- Holds one end of an upright 24.96 mm guide post in a welded steel frame. A wheel carrier slides on the post, and each post has a bracket near its foot and one near its top.
- Datum corner: side wall's inner face and bulkhead's outer face. The post's axis is 36.5 mm from the wall and 53.1 from the bulkhead.
- An end wall stands 98.1 mm from the bulkhead.
- The carrier passes 62 mm from the side wall, and leaves 12 mm of height for the bracket.
- At the upper end a fork holds the post, with two M5 screws 22 mm apart on a line 15 mm beyond the post, toward the end wall.
- Loads: 4.6 kN sideways from the post, and up to 2.6 kN along it through the fork.
- The post must be free to settle to the carrier's two bushes.
- 1,600 a year.

The bracket fills the pocket between bulkhead and end wall, so it can be welded along its edges and the side load goes straight into the frame. It is laser-cut from 9.53 mm S235. At 55.5 mm wide it stays clear of the carrier.

The post hole is 25.4 mm, which gives the post 0.44 mm of play. The bushes then set the post's position, and a small error in the frame does not jam the carrier. Side load on the hole is 4,600 / (25 × 9.53) = 19 MPa.

Welding pulls thin pockets out of place, so the post hole and threads are drilled in a jig afterwards. The two M5 threads go right through, which gives nearly two diameters of engagement against the pull on the fork. Upper and lower brackets are the same piece; the lower one's threads stay empty.

CAD program (FreeCAD, mm):

```python
"""Post bracket. x and y run from the frame's middle: the datum corner lies at x = WALL_IN, y = BULKHEAD_Y + PLATE. z = 0 is the underside."""

import FreeCAD as App
import Part
from FreeCAD import Vector

PLATE = 7.94
WALL_T = 9.53
WALL_OUT = 446
WALL_IN = WALL_OUT - WALL_T
BULKHEAD_Y = 398
END_WALL_Y = 504
POST_BRACKET_X = 381
CARRIER_POST = (400, 459)  # the post's axis
POST_HOLE = 25.4  # the carrier posts float in their brackets, so that they find the bushes' spacing
KEEPER_SCREWS, KEEPER_REACH = 22, 15  # close to the post, which the bushes drag upward as a loaded carrier rises
DOWN = Vector(0, 0, -1)


def drilled(d, spots, way, depth):
    return [Part.makeCylinder(d / 2, depth, Vector(*p), way) for p in spots]


def at_z(spots, z):
    return [(x, y, z) for x, y in spots]


def pair(apart):
    return [(-apart / 2, 0), (apart / 2, 0)]


def about(centre, spots):
    return [(centre[0] + x, centre[1] + y) for x, y in spots]


KEEPER_SPOTS = about((0, KEEPER_REACH), pair(KEEPER_SCREWS))
POST_BRACKET_HOLES = [*drilled(POST_HOLE, [(*CARRIER_POST, WALL_T)], DOWN, WALL_T),
                      *drilled(5, at_z(about(CARRIER_POST, KEEPER_SPOTS), WALL_T), DOWN, WALL_T)]

bracket = Part.makeBox(WALL_IN - POST_BRACKET_X, END_WALL_Y - BULKHEAD_Y - PLATE, WALL_T,
                       Vector(POST_BRACKET_X, BULKHEAD_Y + PLATE, 0))
bracket = bracket.cut(POST_BRACKET_HOLES)

result = bracket
Part.show(result)
```
